- The last link of a robot arm; it carries a hand or a customer's tool.
- Datum: wrist bend axis x at the origin, z toward the elbow.
- Tool side: ISO 9409-1-50-4-M6 at z = -100: 63 mm across, four M6 on a 50 mm circle, 31.5 mm recess, 6 mm pin hole 25 mm from the centre, on y.
- Drive side: output face x = 38, 44 mm across, pilot 14, six M3 on a 34 mm circle. Peak 24 N m.
- Payload 5 kg, 95 mm beyond the flange.
- A fixed barrel of 34 mm radius about x, out to x = ±30, lies between the two.
- A 3.5 mm cable comes out of the drive's 6 mm bore and runs down to a socket in the cover at x = 46, z = -70. A clip 6.8 mm wide on the cheek holds the cable's middle 4.5 mm above the clip's foot.
- Two cover halves seat at x = ±30, M3 at y = ±5.5, z = -85.
- Needed: 600 a year.

The standard fixes the tool's face and the drive fixes the other, so the design lies in the piece between them. A cheek 8 mm thick sits on the drive, and one strap slopes in under the fixed barrel to the flange.

Just above the flange the strap is 18 mm wide and 8 thick. Peak drive torque gives 24,000 / 432 = 56 MPa there. The payload sideways works hardest at the bend below the cheek, where the cable's slot leaves some 26.5 mm of width, 6.2 thick square to the slope: 49 × 166 / 170 = 48 MPa. 7075-T6 leaves a wide margin, and its threads stand frequent tool changes better than a softer alloy's.

The flange is 20 mm thick, which gives the M6 threads 14 mm of depth. The 31.5 mm recess goes right through. Two sides are cut flat at x = ±30 to seat the covers. A groove 4 mm deep in the cheek takes the cable's clip. From there the cable runs down the strap's outer side, where the mouth of a slot gives it room, to its socket; it stays clear of the fixed barrel. The part is milled from one billet, so flange and drive seat stay square, and anodised.

The part in CadQuery (millimetres):

```python
"""Tool flange."""

import math
import cadquery as cq

BOTH = (1, -1)
FLANGE = 100


def polar(radius, degrees):
    return radius * math.cos(math.radians(degrees)), radius * math.sin(math.radians(degrees))


CLEAR = 3.4
CAP_HEAD = 5.5  # ISO 4762
PLAY = 0.04
LEAD_IN = 0.4
DOWEL_SLIP = 0.012
COVER_TAP = 8

# The drive's output
OUTPUT_D = 44
OUTPUT_SCREWS = (34, 3)  # bolt circle, thread
PILOT = 14
PILOT_HEIGHT = 1.5

# The link: a cheek on the drive, whose axis is x, and a cranked strap down to a ring on z
FACE, THICK, KNEE = 38, 8, -21
OUTER = FACE + THICK
BOTTOM, TOP = -FLANGE, -80
FLAT = 30
STRAP_HALF = 9
INNER, TURN, MEET = 22, -66, -27  # the strap's inner face: its x on the ring, the z at which it turns outward, and the z at which it meets the cheek
COVER_Y = 5.5
CABLE_GROOVE = 4
CABLE_WIDTH = 7

TOOL_D, TOOL_RECESS, TOOL_CIRCLE, TOOL_PIN = 63, 31.5, 50, (25, 6)  # ISO 9409-1-50-4-M6


def output_spots():
    """Six of eight places: the two gaps clock the link and let its cable out."""
    return [polar(OUTPUT_SCREWS[0] / 2, angle) for angle in (0, 45, 135, 180, 225, 315)]


def across_x(at):
    """The workplane across x, with coordinates (y, z)."""
    return cq.Workplane("YZ", origin=(at, 0, 0))


def cable_slot(part, z0, z1, depth):
    """A slot for the cable, cut inward from the cheek's outer side."""
    return (
        part.copyWorkplane(across_x(OUTER))
        .center(0, (z0 + z1) / 2)
        .slot2D(abs(z1 - z0) + CABLE_WIDTH, CABLE_WIDTH, 90)
        .cutBlind(-depth)
    )


def make_yoke():
    """Cheek, strap and ring, with the cable's way and the covers' threads."""
    r = OUTPUT_D / 2
    side = (
        cq.Workplane("XZ")
        .polyline([
            (FACE, r + 1), (OUTER, r + 1), (OUTER, KNEE), (FLAT, TOP + 4),
            (FLAT, TOP), (INNER, TOP), (INNER, TURN), (FACE, MEET),
        ])
        .close()
        .extrude(60, both=True)
        .edges(cq.selectors.NearestToPointSelector((FLAT, 0, TOP + 4))).fillet(12)
        .edges(cq.selectors.NearestToPointSelector((FACE, 0, MEET))).fillet(12)
    )

    # The strap's edges run tangent to the round cheek
    neck = TOP + 12
    out = math.degrees(math.atan2(neck, STRAP_HALF) + math.acos(r / math.hypot(STRAP_HALF, neck)))
    u, v = polar(r, out)
    strap = (
        across_x(0)
        .moveTo(-STRAP_HALF, TOP)
        .lineTo(STRAP_HALF, TOP)
        .lineTo(STRAP_HALF, neck)
        .lineTo(u, v)
        .threePointArc((0, r), (-u, v))
        .lineTo(-STRAP_HALF, neck)
        .close()
        .extrude(OUTER)
    )

    rim = (
        cq.Workplane("XY", origin=(0, 0, BOTTOM))
        .circle(TOOL_D / 2)
        .extrude(TOP - BOTTOM)
        .intersect(
            cq.Workplane("XY", origin=(0, 0, BOTTOM))
            .rect(2 * FLAT, TOOL_D + 2)
            .extrude(TOP - BOTTOM)
        )
    )
    part = side.intersect(strap).union(rim)

    # The recess and screw holes with which the link sits on the drive's output
    pilot = across_x(FACE).circle((PILOT + PLAY) / 2).extrude(PILOT_HEIGHT + 0.5)
    part = (
        part.cut(pilot)
        .edges(cq.selectors.NearestToPointSelector((FACE, 0, 0)))
        .chamfer(LEAD_IN)
        .copyWorkplane(across_x(OUTER))
        .pushPoints(output_spots())
        .cboreHole(CLEAR, CAP_HEAD + 1, OUTPUT_SCREWS[1])
    )

    part = cable_slot(part, 0, KNEE - 5, CABLE_GROOVE)
    part = cable_slot(part, KNEE - 4, KNEE - 24, OUTER - INNER)
    for k in BOTH:
        part = (
            part.copyWorkplane(across_x(k * FLAT))
            .pushPoints([(-COVER_Y, TOP - 5), (COVER_Y, TOP - 5)])
            .circle(3 / 2)
            .cutBlind(-k * COVER_TAP)
        )
    return part


def make_tool_flange():
    part = cable_slot(make_yoke(), 0, -2, THICK)  # room for the cable's bend

    underside = cq.Workplane(cq.Plane(origin=(0, 0, BOTTOM), xDir=(-1, 0, 0), normal=(0, 0, -1)))
    dowel = TOOL_PIN[1] + DOWEL_SLIP  # reamed for ISO 2338 m6 pins
    return (
        part.copyWorkplane(underside)
        .pushPoints([(0, 0)])
        .cskHole(TOOL_RECESS, TOOL_RECESS + 2 * LEAD_IN, 90, depth=TOP - BOTTOM)
        .copyWorkplane(underside)
        .polarArray(TOOL_CIRCLE / 2, 45, 360, 4)
        .hole(6, 14)
        .copyWorkplane(underside)
        .pushPoints([(0, TOOL_PIN[0])])
        .cskHole(dowel, dowel + 2 * LEAD_IN, 90, depth=TOP - BOTTOM)
    )


result = make_tool_flange()
```
